Where a prosthetic hand turns on its wrist tube, a guard is wanted that covers the joint on the palm side and carries the charging connector. Tube and turning stub are both 37 mm across and meet at the joint face, the datum. The guard stays with the tube, which has two M2.5 threads 7 mm below the face, 50° to each side of the palm-side centreline. On that line, at the same height, sits a connector with an 8 mm barrel and a flat flange of 20.5 x 10 mm, held by two M2 screws 15 mm apart. Three countersunk screws in the stub, with 5.6 mm heads, lie 10 mm above the face at -36°, -6° and +24° from the line, and a key must reach them. At the back the wearer grips the stub from the face upward. The arm socket begins 15 mm below the face. It is handled daily, indoors and dry; 100 a year.

The guard carries no joint load, only knocks and the pull of a plug. It has a swept rim and a flat pad on a round body, which a print gives without tooling. PETG is tough enough, and the collar stands on its lower rim and needs no support.

The body is 42 mm across with a 37.3 mm bore on the tube, so its wall is 2.35 mm. From 0.5 mm below the joint the bore opens to 38 mm, which leaves the stub 0.5 mm all round to turn in. The rim rises to 14 mm above the joint on the palm side and stays just below it at the back, where the stub is gripped.

The connector's pad is 21.5 mm wide and lies 22 mm from the axis. Its two 3 mm holes take brass inserts, since a thread in the print would wear. Three 5.9 mm holes let the key through to the screws. A pattern of diamonds 0.4 mm deep runs round the back.

CAD program (build123d, mm):

```python
"""Wrist collar. Guard round the wrist joint, swept up on the palm side.

The joint face lies at z = 69 with the stub above it, and the palm-side centreline at 90 degrees, toward +Y.
"""

import math
from build123d import *

TUBE_D = 37
TUBE_TOP = 69
KEEPER_Z, KEEPER_ANGLES = 79, (-126, -96, -66, 54, 84, 114)  # the stub's countersunk screws; the collar covers the three at positive angles
WRIST_THREAD = 2.5
WRIST_HEAD = 5.6
COLLAR_D, COLLAR_Z, COLLAR_LOW, COLLAR_HIGH = 42, 55.5, 68.6, 83
COLLAR_SCREW_ANGLES = (40, 140)
DIMPLE_ARC, DIMPLE_PITCH, DIMPLE_ROWS = (-196, 14), 6, 9  # the collar's fine diamond grip
DIMPLE_W, DIMPLE_DEPTH, DIMPLE_STEP = 1.8, 0.4, 1.15
JACK_Z, JACK_ANGLE, JACK_SEAT = 62, 90, 22
JACK_D = 8
JACK_FLANGE = (20.5, 10, 1.5)
JACK_SCREW_Y = 7.5
BOTTOM = (Align.CENTER, Align.CENTER, Align.MIN)


def contour(circles):
    """The face inside a taut band round (x, y, radius) circles, counter-clockwise. A negative radius is a hollow."""
    headings = [math.atan2(b[1] - a[1], b[0] - a[0]) + math.asin((a[2] - b[2]) / math.dist(a[:2], b[:2])) for a, b in zip(circles, circles[1:] + circles[:1])]
    touch = lambda c, heading: (c[0] + c[2] * math.sin(heading), c[1] - c[2] * math.cos(heading))
    edges = []
    for k, circle in enumerate(circles):
        before, after = headings[k - 1], headings[k]
        sweep = (after - before) % math.tau - math.tau * (circle[2] < 0)
        if circle[2]:
            edges.append(Edge.make_three_point_arc(*(touch(circle, before + sweep * t) for t in (0, 0.5, 1))))
        edges.append(Edge.make_line(touch(circle, after), touch(circles[(k + 1) % len(circles)], after)))
    return Face(Wire(edges))


def radial(angle, radius, z):
    """A place on the wrist whose Z points outward."""
    return Rot(0, 0, angle) * Pos(radius, 0, z) * Rot(0, 90, 0)


JACK = radial(JACK_ANGLE, JACK_SEAT, JACK_Z)
JACK_SCREWS = [JACK * Pos(0, side * JACK_SCREW_Y, 0) for side in (1, -1)]


def dimple():
    with BuildPart() as pyramid:
        for height in (0.1, -DIMPLE_DEPTH):
            with BuildSketch(Plane.XY.offset(height)):
                RegularPolygon(DIMPLE_W / 2 + 1.5 * height, 4)
        loft(ruled=True)
    return pyramid.part


with BuildPart() as collar:
    with Locations((0, 0, COLLAR_Z)):
        Cylinder(COLLAR_D / 2, COLLAR_HIGH - COLLAR_Z, align=BOTTOM)
        chamfer(collar.edges().sort_by(Axis.Z)[0], 0.5)
        # Pad for the connector's flange
        with Locations(Rot(0, 0, JACK_ANGLE)):
            Box(JACK_SEAT, JACK_FLANGE[0] + 1, 2 * (JACK_Z - COLLAR_Z), align=(Align.MIN, Align.CENTER, Align.MIN))
        Cylinder(TUBE_D / 2 + 0.15, 30, align=BOTTOM, mode=Mode.SUBTRACT)
    with Locations((0, 0, TUBE_TOP - 0.5)):
        Cylinder(TUBE_D / 2 + 0.5, 30, align=BOTTOM, mode=Mode.SUBTRACT)
    with BuildSketch(Plane.YZ):
        add(contour([(-30, COLLAR_LOW, 0), (-13, COLLAR_LOW + 22, 22), (13, COLLAR_HIGH - 5, -5), (30, COLLAR_HIGH, 0), (30, 120, 0), (-30, 120, 0)]))
    extrude(amount=30, both=True, mode=Mode.SUBTRACT)
    with Locations(*[radial(a, COLLAR_D / 2, JACK_Z) for a in COLLAR_SCREW_ANGLES]):
        CounterSinkHole(WRIST_THREAD / 2 + 0.1, WRIST_HEAD / 2, 5, 90)
    with Locations(JACK):
        Hole(JACK_D / 2 + 0.2, 6)
    with Locations(*JACK_SCREWS):
        Hole(1.5, 6)
    # A key reaches the keeper screws that the collar covers
    with Locations(*[radial(a, COLLAR_D / 2, KEEPER_Z) for a in KEEPER_ANGLES if a > 0]):
        Hole(WRIST_HEAD / 2 + 0.15, 5)
    # Fine diamond grip round the back
    with Locations(*[radial(a + DIMPLE_PITCH / 2 * (row % 2), COLLAR_D / 2, JACK_Z + DIMPLE_STEP * (row - DIMPLE_ROWS // 2))
                     for a in range(*DIMPLE_ARC, DIMPLE_PITCH) for row in range(DIMPLE_ROWS)]):
        add(dimple(), mode=Mode.SUBTRACT)

result = collar.part
```
